We need the right front upright of a see-through dry cabinet. Measure from its front face, its right face and mid-height.

- **Ends:** a 25 mm corner block closes each end, 1,030 mm apart, with a peg 20.7 mm square and 25 mm long pointing at the post.
- **Side pane:** acrylic, 4 mm thick, 1,026 mm high. Its outer face lies 1.5 mm inside the right face, its edge 27 mm behind the front. A rubber wedge behind it needs 2.5 mm, and 2.0 mm at its rear end. The bars above and below hold the pane likewise, and all must join airtight.
- **Hinges:** three on the right face, at 0 and ±417 mm. Each has two screw holes, 6.8 mm back and 17 mm above and below its middle.
- **Door:** about 4.5 kg, centred 280 mm from the pins. Its gasket lands on the front face.

Indoors, -20 to 70 °C, wiped with water. We can't weld. 600 a year.

The post must hold a pane, carry a door and give its gasket a flat face over the full height. An extruded 6063 section does all three, and needs only sawing, mitring, drilling and anodising afterwards.

The tube is 25 mm square with 2 mm walls. Its 21 mm bore leaves 0.15 mm of glue room on each face of the peg. Behind it runs a groove 10 mm deep between two 1.5 mm lips. The pane reaches 8 mm into it and has 2 mm left to grow; pushed fully the other way, it is still held by 6 mm. A 0.5 mm nib on the inner lip narrows the mouth, so that the wedge is squeezed and can't creep out.

The tube ends are square to seat on the blocks. Only the lips are mitred, to meet those of the next bars.

Six 2.3 mm holes take ST2.9 tapping screws. The top hinge is pulled by only 45 N x 280 / 834 = 15 N, so the plain wall is enough thread.

CAD program (CadQuery, mm):

```python
"""Hinge post."""

import cadquery as cq

HEIGHT = 1080
TUBE, EDGE_R = 25, 2
WALL = 2
LIP = 10
LIP_T, GROOVE, DIE_R = 1.5, 6.5, 0.5
NIB, NIB_L = 0.5, 1.2  # on the inner lip
LONG = HEIGHT - 2 * TUBE
MAGNET_T = 3
KEEPER_T = 1
DOOR_GAP = MAGNET_T + KEEPER_T
HINGE_HOLE_OUT, HINGE_HOLE_UP, HINGE_PITCH = 8.8, 17, 417
SCREW_PILOT = 2.3
BOTH = (-1, 1)
HINGE_HOLE_ZS = [k * HINGE_PITCH + s * HINGE_HOLE_UP for k in (-1, 0, 1) for s in BOTH]
POST_HOLES = [(HINGE_HOLE_OUT - DOOR_GAP / 2, z) for z in HINGE_HOLE_ZS]
GROOVE_LIPS = [(TUBE + LIP, 0, DIE_R), (TUBE + LIP, LIP_T, DIE_R), (TUBE, LIP_T, 0), (TUBE, LIP_T + GROOVE, 0),
               (TUBE + LIP - NIB_L, LIP_T + GROOVE, 0), (TUBE + LIP - NIB_L, LIP_T + GROOVE - NIB, 0.4),
               (TUBE + LIP, LIP_T + GROOVE - NIB, DIE_R), (TUBE + LIP, 2 * LIP_T + GROOVE, DIE_R), (TUBE, 2 * LIP_T + GROOVE, DIE_R)]


def oblong(depth, inset, edge_r, least_r):
    """A line that runs round inside a tube's outline."""
    return [(inset, inset, max(edge_r - inset, least_r)), (TUBE - inset, inset, least_r),
            (TUBE - inset, depth - inset, least_r), (inset, depth - inset, least_r)]


OUTLINE = [(0, 0, EDGE_R), *GROOVE_LIPS, (TUBE, TUBE, DIE_R), (0, TUBE, DIE_R)]
VOID = oblong(TUBE, WALL, EDGE_R, DIE_R)


def rounded(corners):
    points = [c[:2] for c in corners]
    section = cq.Sketch().polygon(points + points[:1])
    for x, y, radius in corners:
        if radius:
            section = section.vertices(cq.selectors.NearestToPointSelector((x, y, 0))).fillet(radius).reset()
    return section


length = LONG

base = cq.Workplane("XY", origin=(0, 0, -length / 2))
piece = base.placeSketch(rounded(OUTLINE)).extrude(length)
piece = piece.cut(base.placeSketch(rounded(VOID)).extrude(length))

# the lips are mitred at both ends
for end in BOTH:
    mitre = (
        cq.Workplane("XZ", origin=(0, -TUBE, 0))
        .polyline([
            (TUBE, end * length / 2),
            (TUBE + 2 * LIP, end * (length / 2 - 2 * LIP)),
            (TUBE + 2 * LIP, end * length / 2),
        ])
        .close()
        .extrude(-3 * TUBE)
    )
    piece = piece.cut(mitre)

# screw holes through the right wall, at y = 0
piece = piece.cut(
    cq.Workplane("XZ").pushPoints(POST_HOLES).circle(SCREW_PILOT / 2).extrude(-2 * WALL)
)

result = piece
```
